An optical encoder on a motor shaft needs a body that holds its bearings, lamp, mask and board in line. Heights run up from its foot, which sits on the 39 mm hub of a flat spring, with a 27.1 mm bore and four M2.5 screws on a 33 mm circle at 45°; outside that hub the spring must flex freely. Two 15 x 24 x 5 bearings, 1 mm apart, end at 13.5 and go in from the foot. They carry a hub with a 52 mm glass disc whose underside runs at 16.1. At (22.5, 0) a lamp, 4.7 mm across with a 5.4 flange seated at 8.5, shines through a glass mask 1.5 thick that must end 0.1 under the disc. A 67.8 mm board lies at 19, with three M3 screws at radius 30.2 (90, 215, 325°). The body hangs on the spring, so its inertia about the axis must be low. It runs at 95 °C, and we build 2,000 a year.

Low inertia asks for aluminium, and the bearing seat and 0.1 mm gap ask for turning: 6061-T6, with the pilot and bearing seat cut in one chucking.

Weight far from the axis counts most, so only the rim under the board reaches 70 mm. Below 11.5 the outside steps in to 54, and below 7.5 to 39.

The 24 mm bore is open at the foot and ends in a 22 mm shoulder at 13.5. A groove near the foot takes a snap ring that keeps the bearings in. The chamber's floor is at 14.5, so a 1.5 mm mask ends at 16.0, 0.1 under the disc. The chamber is 54 mm wide, 1 mm clear all round the disc.

The lamp's hole is 4.8 mm, widened to 5.6 up to height 8.5 for its flange. A pilot of 27 x 0.8 mm centres the foot in the spring.

The part in build123d (millimetres):

```python
"""Encoder body. Stepped back under its rim, to keep its inertia low. The bearings go in from the foot, against the shoulder under the disc."""

from collections import namedtuple
from math import cos, radians, sin, tan
from build123d import *

LEAD = 0.5  # lead-in chamfer
PITCH = {2.5: 0.45, 3: 0.5, 4: 0.7, 6: 1.0, 8: 1.25}  # ISO coarse threads
DRILL_POINT = 140
RUN_OUT = 3
Bearing = namedtuple("Bearing", "bore outside width inner_land outer_land edge ball")
ENCODER_BEARING = Bearing(15, 24, 5, 17.9, 21.4, 0.3, 0)  # 6802
LEAF_HUB_D = (27.1, 39)
LEAF_PCD = 33
LEAF_SCREWS = 4
LEAF_THREAD = 5
ENCODER_D, ENCODER_FOOT_H, ENCODER_RIM_Z, ENCODER_PILOT_D, ENCODER_PILOT_H = 70, 7.5, 11.5, 27, 0.8
ENCODER_SEAT_Z, ENCODER_SHOULDER_D = 13.5, 22
PRELOAD_GAP = 1
ENCODER_BEARING_Z = (ENCODER_SEAT_Z - 2 * ENCODER_BEARING.width - PRELOAD_GAP, ENCODER_SEAT_Z - ENCODER_BEARING.width)
CLIP_T = 1.2
CLIP_GROOVE_W = 1.3
BORE_CLIP_GROOVE_D, BORE_CLIP_Z = 24.8, ENCODER_BEARING_Z[0] - CLIP_T
CHAMBER_D, CHAMBER_Z, BOARD_Z, BOARD_RIM_H = 54, 14.5, 19, 1
TRACK_R, LAMP_Z, LAMP_HOLE_D, LAMP_SEAT_D = 22.5, 8.5, 4.8, 5.6
BOARD_D = 67.8
BOARD_SCREW_R, BOARD_SCREW_ANGLES = 30.2, (90, 215, 325)
UP = (Align.CENTER, Align.CENTER, Align.MIN)
DOWN = (Align.CENTER, Align.CENTER, Align.MAX)


def polar(r, angle):
    return r * cos(radians(angle)), r * sin(radians(angle))


def outline(points, plane=Plane.XY):
    """A closed sketch through points; a third number rounds that corner."""
    with BuildSketch() as sketch:
        corners = [p[:2] for p in points]
        area = sum(a[0] * b[1] - b[0] * a[1] for a, b in zip(corners, corners[1:] + corners[:1]))
        Polygon(*(corners if area > 0 else corners[::-1]), align=None)
        for x, y, radius in (p for p in points if len(p) > 2):
            fillet(sketch.vertices().sort_by_distance((x, y, 0))[0], radius)
    return plane * sketch.sketch


def section(points):
    """Half section for a revolve about z, from (diameter, z) or (diameter, z, corner radius)."""
    return outline([(p[0] / 2, *p[1:]) for p in points], Plane.XZ)


def ring_section(outside, bore, height, edge=0, z=0):
    if not edge:
        return section([(bore, z), (outside, z), (outside, z + height), (bore, z + height)])
    return section([(bore, z + edge), (bore + 2 * edge, z), (outside - 2 * edge, z), (outside, z + edge), (outside, z + height - edge),
                    (outside - 2 * edge, z + height), (bore + 2 * edge, z + height), (bore, z + height - edge)])


def drill_depth(d, thread, run_out=RUN_OUT):
    """Full-diameter depth of the hole under a blind thread."""
    return thread + run_out * PITCH[d]


def point_length(d):
    return d / 2 / tan(radians(DRILL_POINT / 2))


def drilled(d, depth):
    """What a drill takes out, from z = 0 downward."""
    with BuildPart() as hole:
        revolve(section([(0, 0), (d, 0), (d, -depth), (0, -depth - point_length(d))]), Axis.Z)
    return hole.part


def tap_drill(d):
    return {2.5: 2.05, 3: 2.5, 4: 3.3, 6: 5.0, 8: 6.8}[d]


def tapped(d, thread, run_out=RUN_OUT):
    """A blind tapped hole, from z = 0 downward."""
    with BuildPart() as hole:
        Cylinder(d / 2, thread, align=DOWN)
        add(drilled(tap_drill(d), drill_depth(d, thread, run_out)))
    return hole.part


ENCODER_TOP = BOARD_Z + BOARD_RIM_H
ENCODER_CHAMBER = [(BOARD_D + 0.2, ENCODER_TOP), (BOARD_D + 0.2, BOARD_Z), (CHAMBER_D, BOARD_Z), (CHAMBER_D, CHAMBER_Z), (ENCODER_SHOULDER_D, CHAMBER_Z)]
ENCODER_BORE = [(ENCODER_BEARING.outside + 0.6, -ENCODER_PILOT_H), (ENCODER_BEARING.outside, 0.3 - ENCODER_PILOT_H), (ENCODER_BEARING.outside, ENCODER_SEAT_Z),
                (ENCODER_SHOULDER_D, ENCODER_SEAT_Z)]
ENCODER_FOOT = [(ENCODER_PILOT_D - 0.6, -ENCODER_PILOT_H), (ENCODER_PILOT_D, 0.3 - ENCODER_PILOT_H), (ENCODER_PILOT_D, 0), (LEAF_HUB_D[1], 0),
                (LEAF_HUB_D[1], ENCODER_FOOT_H), (CHAMBER_D, ENCODER_FOOT_H), (CHAMBER_D, ENCODER_RIM_Z), (ENCODER_D - 2 * LEAD, ENCODER_RIM_Z),
                (ENCODER_D, ENCODER_RIM_Z + LEAD)]

with BuildPart() as body:
    revolve(section([*ENCODER_FOOT, (ENCODER_D, ENCODER_TOP), *ENCODER_CHAMBER, *ENCODER_BORE[::-1]]), Axis.Z)
    revolve(ring_section(BORE_CLIP_GROOVE_D, ENCODER_SHOULDER_D, CLIP_GROOVE_W, z=BORE_CLIP_Z), Axis.Z, mode=Mode.SUBTRACT)
    with Locations((TRACK_R, 0)):
        Cylinder(LAMP_SEAT_D / 2, LAMP_Z, align=UP, mode=Mode.SUBTRACT)
        Cylinder(LAMP_HOLE_D / 2, CHAMBER_Z, align=UP, mode=Mode.SUBTRACT)
    with Locations(*[polar(BOARD_SCREW_R, a) for a in BOARD_SCREW_ANGLES]):
        Cylinder(3 / 2, BOARD_Z, align=UP, mode=Mode.SUBTRACT)
    with PolarLocations(LEAF_PCD / 2, LEAF_SCREWS, 45):
        add(tapped(2.5, LEAF_THREAD), rotation=(180, 0, 0), mode=Mode.SUBTRACT)

result = body.part
```
